Electricians clamp each neutral or ground wire, from 14 AWG (1.6 mm) to 4 AWG (5.2 mm), in an aluminium bar with one of these, and 64 in every panel make 3,840,000 a year. The bar is 12 mm wide and 20 high, with M6 threads from its top, 11 mm apart, each meeting a 6.5 mm round cross hole whose floor is 5.25 mm above the bar's underside and whose top is at 11.75. The part must open the hole fully without leaving its thread, hold the thinnest wire against the floor, accept common drivers, and stay tight in a damp outdoor enclosure from -25 to 40 °C.

Nearly four million a year calls for cold heading with a rolled thread, in soft C10C wire, zinc plated.

- **Point:** it narrows to 3.5 mm. In the round hole, a full 6 mm end would jam on the curved sides 2 mm above the floor and leave a 1.6 mm wire loose. The narrow point gets down to 0.5 mm.
- **Length:** 16 mm under the head. Seated on the bar, the screw would reach 1.25 mm below the hole's floor, so it always clamps before its head stops it.
- **Opening:** backed out 7.8 mm, the point clears the hole, and over 5 mm of thread is still engaged.
- **Head:** 8.5 mm across, which leaves 2.5 mm between neighbours. It is 3.5 mm high, so the 2.5 mm deep socket stays within it.
- **Drive:** a 2.8 mm square socket crossed by a 1.2 mm slot takes either a square or a flat driver.

The part in OpenSCAD (millimetres):

```openscad
// Terminal screw.

$fn = 96;

terminal_point = [3.5, 2.5];  // diameter, length
terminal_l = 16;
terminal_head = [8.5, 3.5];   // diameter, height
drive = 2.8;
drive_depth = 2.5;
drive_slot = 1.2;

shank_r = 3;
point_flare = 0.6;
head_chamfer = 0.5;
eps = 0.01;

d = terminal_head[0];
h = terminal_head[1];
point_d = terminal_point[0];
point_l = terminal_point[1];

module blank() {
    rotate_extrude()
        polygon([
            [0, -terminal_l],
            [point_d / 2, -terminal_l],
            [point_d / 2 + point_flare, point_l - terminal_l],
            [shank_r, point_l - terminal_l],
            [shank_r, 0],
            [d / 2, 0],
            [d / 2, h - head_chamfer],
            [d / 2 - head_chamfer, h],
            [0, h]
        ]);
}

// square socket and slot
module drive_cut() {
    translate([-drive / 2, -drive / 2, h - drive_depth])
        cube([drive, drive, drive_depth + eps]);
    translate([-d / 2 - eps, -drive_slot / 2, h - drive_slot])
        cube([d + 2 * eps, drive_slot, drive_slot + eps]);
}

difference() {
    blank();
    drive_cut();
}
```
